Over a servo drive and a small circuit board on an aluminium tray, this part keeps out dust and splashes (IP54). From the middle of the tray's top, the drive fills 64 x 126 centred at y = -62 and is 65 high; the board is 100 x 80 at y = 62. M4 threads wait at (±92, 0), (±92, ±100) and (±22, ±142). A gasket, 1.4 thick when squeezed, lies between. Frame tubes 50 high have their inner faces at y = ±160, and a moving belt passes 126 above the tray. Six sealed panel sockets must be reachable from the two y ends: one M20 and two M16 at one end, three M16 at the other, with flanges of 28 and 22 and bodies reaching 16 inward. 800 a year are wanted.

A deep, light, closed box in these numbers suits vacuum forming: ABS over a male tool, with the brim routed afterwards. The 2 mm drawn is the formed wall. In a frame of 300 x 400 the sheet stretches from 120,000 to about 202,000 mm2, or 1.7 times, so that 2 mm sheet would end near 1.2. It therefore starts as 4 mm sheet, which leaves 2.4 on average, and less low on the walls. Walls lean 3 degrees so that it leaves the tool, and corners are rounded to 20 to limit thinning.

The box is 166 x 266 at its foot and 108 high. On its gasket it stays about 17 below the belt, or about 15 if the top keeps the sheet's full 4. A 17 wide brim makes it 200 x 300, inside the tubes, and covers the gasket. Its ten holes are 6.5, to take steel sleeves, so that the screws clamp metal and don't stress the plastic.

The sockets sit 80 up in the end walls, where their 22 flanges pass above the 65 high drive. They are 42 apart, which leaves room for flanges and fingers. Holes are 0.5 larger than the threads and are drilled in a jig after forming.

The model, in CadQuery:

```python
"""Deck cover; z = 0 is the brim's underside, which the gasket holds 1.4 above the tray's top."""

import math
import cadquery as cq

SCREW_SLEEVES = {4: (4.8, 6.5, 10, 0.8), 5: (6, 8, 13, 1)}  # compression limiters in ABS: bore, body, flange and its thickness
LARGE, SMALL = 20, 16  # mounting threads of the panel sockets, which go in from behind, so that no plug has to pass a hole
SOCKET_PLAY = 0.5
COVER = (166, 266, 108)
COVER_T = 2
COVER_R = 20
COVER_DRAFT = 3
COVER_BRIM = 17
COVER_SOCKETS = {"supply": (1, 0, LARGE), "motor": (1, -42, SMALL), "encoder": (1, 42, SMALL), "bus": (-1, -42, SMALL), "stop": (-1, 0, SMALL), "guard": (-1, 42, SMALL)}
COVER_SOCKET_Z = 80
BOTH = (1, -1)


def polar(r, angle):
    return r * math.cos(math.radians(angle)), r * math.sin(math.radians(angle))


def grid(dx, dy, x=0, y=0):
    """The corners of a rectangle about x, y; two points if one side is 0."""
    return list(dict.fromkeys((x + i * dx / 2, y + j * dy / 2) for i in BOTH for j in BOTH))


BRIM = (COVER[0] + 2 * COVER_BRIM, COVER[1] + 2 * COVER_BRIM)
COVER_SCREWS = [*(p for along in (200, 0) for p in grid(BRIM[0] - 16, along)), *grid(44, BRIM[1] - 16)]


def cover_body(inset):
    """A deck cover as a solid on a slab, so far inside its skin."""
    brim = COVER_T - inset
    less = inset + brim * math.tan(math.radians(COVER_DRAFT))
    outline = cq.Sketch().rect(COVER[0] - 2 * less, COVER[1] - 2 * less).vertices().fillet(COVER_R - less).reset()
    slab = cq.Workplane("XY", origin=(0, 0, brim - 10)).box(BRIM[0] + 120, BRIM[1] + 120, 10, centered=(True, True, False))
    foot = cq.selectors.BoxSelector(
        (-BRIM[0] / 2, -BRIM[1] / 2, brim - 0.01), (BRIM[0] / 2, BRIM[1] / 2, brim + 0.01)
    )
    return (
        cq.Workplane("XY", origin=(0, 0, brim))
        .placeSketch(outline)
        .extrude(COVER[2] - inset - brim, taper=COVER_DRAFT)
        .faces(">Z")
        .edges()
        .fillet(8 - inset)
        .union(slab)
        .edges(foot)
        .fillet(3 + inset)
    )


def on_cover(name):
    """A socket's place on the outside of the cover's end wall."""
    (end, x, _), (out, rise) = COVER_SOCKETS[name], polar(1, COVER_DRAFT)
    return cq.Plane(
        origin=(x, end * (COVER[1] / 2 - COVER_SOCKET_Z * rise / out), COVER_SOCKET_Z),
        xDir=(1, 0, 0),
        normal=(0, end * out, rise),
    )


brim_outline = cq.Workplane("XY").box(*BRIM, 2 * COVER[2], centered=(True, True, False)).edges("|Z").fillet(12)
screw_holes = cq.Workplane("XY").pushPoints(COVER_SCREWS).circle(SCREW_SLEEVES[4][1] / 2).extrude(COVER_T)

cover = cover_body(0).cut(cover_body(COVER_T)).intersect(brim_outline).cut(screw_holes)
for name, (*_, size) in COVER_SOCKETS.items():
    cover = cover.cut(
        cq.Workplane(on_cover(name))
        .workplane(offset=-COVER_T - 1)
        .circle((size + SOCKET_PLAY) / 2)
        .extrude(COVER_T + 2)
    )

result = cover
```
